Background: a silicon chip is clamped dry under a copper post, and this piece lies between them to keep the copper's heat growth off the silicon.

- Below: the chip's contact face, covered by a soft silver foil of 19 mm outside and 5 mm inside.
- Above: the post's flat foot, 19 mm across, with a central well of 5 mm.
- Round it: a rubber ring with a bore of 19.4 mm that centres it.
- Through its middle: a gate contact 3 mm across, which it must not touch.
- Clamp force 3.1 kN; current 220 A rms.
- Several heating cycles an hour for ten years, up to 125 °C.
- 30,000 pieces a year.

Copper grows about 14 millionths per kelvin more than silicon. Over the foot's 9.5 mm radius and 100 K it would rub 0.013 mm across the chip at each cycle. Molybdenum differs from silicon by only about 2 millionths, which cuts the rub to 0.002 mm, and it conducts well.

The washer is 19 mm outside, 0.2 mm a side in the rubber ring, and covers the whole foot. The 5 mm bore leaves 1 mm all round the gate contact. That gives 264 mm² of face: 11.7 MPa from the clamp and 0.8 A/mm².

At 0.5 mm thick it can be blanked from rolled strip. Both faces are then lapped, because a burr or a bow under 3.1 kN would load the brittle chip at one spot.

The model, in build123d:

```python
"""Cathode washer."""

from build123d import *

CATHODE_D = 19
CATHODE_T = 0.5
WELL_D = 5
d = CATHODE_D
bore = WELL_D
height = CATHODE_T

with BuildPart() as part:
    with BuildSketch():
        Circle(d / 2)
        if bore:
            Circle(bore / 2, mode=Mode.SUBTRACT)
    extrude(amount=height)

result = part.part
```
